- Job: the grip by which a thumb turns a battery's lock ring through 30°. Two sit opposite each other.
- Datum: body axis, and the ring's flat underside as height zero.
- Ring: 2 mm thick, outer radius 43.5 mm. For each grip it has two M1.6 clearance holes, sunk from above, at radius 40.6 mm and 6.5° to each side of the grip's middle. The screws reach 2.35 mm below the ring.
- Battery shell: the grip travels in a track. The track's floor is at radius 38.6 mm down to 3.5 mm below the ring, then at 41.3 mm down to 14.9 mm. The track spans 58.8°. With the ring shut, the grip's middle stands 18° to one side of the track's middle; with the ring open, 12° to the other.
- Nothing may stand out beyond radius 43.5 mm.
- Load: 1.8 N m on the ring, shared by two grips; thin gloves.
- Outdoors; 240 a year.

Half of 1.8 N m at radius 43.5 mm is about 21 N along the rim, so the grip needs a firm seat and a surface that doesn't slip.

I mill it from 6061. In section it is an L. A flange 2.8 mm high reaches in to radius 38.9 mm and carries two tapped M1.6 holes. Below it hangs a wall 2 mm thick and 11.8 mm high, from radius 41.5 to 43.5 mm. The wall clears the track's floor by 0.2 mm and the flange by 0.3 mm. The holes run right through the flange and just miss the wall, so they can be tapped through.

The tab spans 22°. With the 30° turn that makes 52°, inside the track's 58.8°: 0.4° is left at the shut end, which is 0.3 mm at the rim, and 6.4° at the open end. Six round flutes, 0.45 mm deep and 2.6 mm apart, give a gloved thumb its hold. They run the full height, so one cutter path makes them.

The part in OpenSCAD (millimetres):

```openscad
// Thumb tab. The ring's underside is at z = 145.6 (LOCK_Z), not at zero; x runs through the tab's middle.

$fn = 96;
eps = 0.01;

BODY_R = 43.5;
LOCK_Z = 145.6;
CUTTER_R = 1.6;  // radius of the cutter that makes the flutes
TAB_HALF = 11;
TAB_Z = 131;
TAB_R = 41.5;
TAB_FLANGE_R = 38.9;
TAB_FLANGE_Z = 142.8;
TAB_SCREW_R = 40.6;
TAB_SCREW_HALF = 6.5;
RIB_PITCH = 2.6;  // grip flutes
RIB_DEPTH = 0.45;

function polar(r, angle) = [r * cos(angle), r * sin(angle)];

function arc(r, a0, a1, steps = 44) =
    [for (i = [0:steps]) polar(r, a0 + (a1 - a0) * i / steps)];

module rod(d, z0, z1) {
    translate([0, 0, z0])
        cylinder(d = d, h = z1 - z0);
}

module sector(r0, r1, a0, a1) {
    polygon(concat(arc(r1, a0, a1), arc(r0, a1, a0)));
}

// Round grip flutes.
module flutes(count, r = BODY_R) {
    step = RIB_PITCH / BODY_R * 180 / PI;
    for (k = [0:count - 1])
        translate(polar(r + CUTTER_R - RIB_DEPTH, (k - (count - 1) / 2) * step))
            circle(CUTTER_R);
}

module tab_outline(inner_r) {
    difference() {
        sector(inner_r, BODY_R, -TAB_HALF, TAB_HALF);
        flutes(6);
    }
}

difference() {
    translate([0, 0, TAB_Z])
        linear_extrude(LOCK_Z - TAB_Z)
            tab_outline(TAB_FLANGE_R);

    // room under the flange
    translate([0, 0, TAB_Z - eps])
        cylinder(r = TAB_R, h = TAB_FLANGE_Z - TAB_Z + eps, $fn = 720);

    // tapped
    for (a = [-TAB_SCREW_HALF, TAB_SCREW_HALF])
        translate(polar(TAB_SCREW_R, a))
            rod(1.6, TAB_FLANGE_Z - eps, LOCK_Z + eps);
}
```
